Eight upright racks of labware stand in a ring on a turning platter. Each has a vertical back plate, braced by two gussets, and needs a foot by which it is set down, located and held. Datum is the platter's axis, x outward along the rack, z = 0 on the platter.

- The back plate's outer face is at x = 162. The platter's seat for the rack is 122 mm wide and ends at x = 266.
- The gussets are 6 mm thick, centred at y = ±54. Each has an M3 thread in its lower edge at x = 190.
- The platter has 5 mm pins at (174, ±42), and M5 threads at (250, ±49) for button-head screws 8 mm long.

A loaded rack weighs up to 5 kg, with its centre 65 mm outside the back plate; its top is steadied elsewhere. The racks must come off for cleaning. We need 400 a year.

The foot lies flat between gussets and platter, so it is a laser-cut plate of 6061, anodised. Three millimetres is enough: the M3 countersinks go 1.7 mm deep from below, and the 8 mm M5 screws still reach 5 mm into the platter.

The rack drops over the two pins, which have 5.3 mm holes, and two M5 screws near the outer end then hold it. The rack's weight acts at x = 227, between the back plate and those screws, so the foot is pressed down rather than pried up.

The plate runs from x = 162 to 262 at the seat's full width. A large window takes out about 42 g. It narrows at both ends, so that metal stays round the pins and screws. What remains is a frame 12 mm wide at the outer end, 19 mm at the sides and 22 mm at the back.

CAD program (FreeCAD, mm):

```python
"""Rack foot. Heights count from the floor: the platter's top, z = 0 in the brief, is z = 322 here."""

import math
import FreeCAD as App
import Part
from FreeCAD import Vector

CLEARANCE = {2: 2.4, 2.5: 2.9, 3: 3.4, 4: 4.5, 5: 5.5, 6: 6.6, 8: 9, 10: 11, 12: 13.5}
COUNTERSINK = 2.24  # ISO 10642 head, in diameters
PLATTER_Z, PLATTER_T, SEAT_W, SEAT_R = 316, 6, 122, 266
PLATTER_TOP = PLATTER_Z + PLATTER_T
SPINE_R = 162
RACK_FOOT_T = 3
GUSSET_Y = 54
GUSSET_FOOT_X = 190
RACK_PINS, RACK_SCREWS = [(174, -42), (174, 42)], [(250, -49), (250, 49)]


def corners(points):
    """Each corner of a closed outline: its place, the ways to its two neighbours, and its radius."""
    for before, (u, v, radius), after in zip(points[-1:] + points[:-1], points, points[1:] + points[:1]):
        here = Vector(u, v, 0)
        back = Vector(before[0], before[1], 0) - here
        on = Vector(after[0], after[1], 0) - here
        yield here, back.normalize(), on.normalize(), radius


def outline(points, z=0):
    """A flat outline through (u, v, corner radius)."""
    arcs = []
    for here, back, on, radius in corners(points):
        half = back.getAngle(on) / 2
        middle = here + (back + on).normalize() * (radius / math.sin(half) - radius)
        arcs.append((here + back * (radius / math.tan(half)), middle, here + on * (radius / math.tan(half))))
    edges = []
    for (start, middle, end), following in zip(arcs, arcs[1:] + arcs[:1]):
        edges.append(Part.Arc(start, middle, end).toShape())
        if (following[0] - end).Length > 1e-6:
            edges.append(Part.LineSegment(end, following[0]).toShape())
    face = Part.Face(Part.Wire(edges))
    face.translate(Vector(0, 0, z))
    return face


def spots(points, z=0):
    return [Vector(x, y, z) for x, y in points]


def bored(shape, places, diameter, depth):
    for place in places:
        shape = shape.cut(Part.makeCylinder(diameter / 2, depth, place - Vector(0, 0, depth)))
    return shape


def clear(shape, places, thread, depth):
    return bored(shape, places, CLEARANCE[thread], depth)


def countersunk(shape, places, thread, depth):
    """Screw holes going up from their places, with the heads at the underside."""
    r, head = CLEARANCE[thread] / 2, COUNTERSINK * thread / 2
    for place in places:
        shape = shape.cut(Part.makeCylinder(r, depth, place))
        shape = shape.cut(Part.makeCone(head, r, head - r, place))
    return shape


FOOT_TOP = PLATTER_TOP + RACK_FOOT_T
GUSSETS = [(GUSSET_FOOT_X, -GUSSET_Y), (GUSSET_FOOT_X, GUSSET_Y)]

y, end = SEAT_W / 2, SEAT_R - 4
window = [(184, 34, 4), (192, 34, 3), (192, 42, 4), (236, 42, 4), (236, 34, 3), (250, 34, 6)]
up = Vector(0, 0, RACK_FOOT_T)

foot = outline([(SPINE_R, -y, 1), (end, -y, 8), (end, y, 8), (SPINE_R, y, 1)], PLATTER_TOP).extrude(up)
foot = foot.cut(outline([(x, -v, r) for x, v, r in window] + window[::-1], PLATTER_TOP).extrude(up))
foot = clear(foot, spots(RACK_SCREWS, FOOT_TOP), 5, RACK_FOOT_T)
foot = bored(foot, spots(RACK_PINS, FOOT_TOP), 5.3, RACK_FOOT_T)
foot = countersunk(foot, spots(GUSSETS, PLATTER_TOP), 3, RACK_FOOT_T)

result = foot
Part.show(result)
```
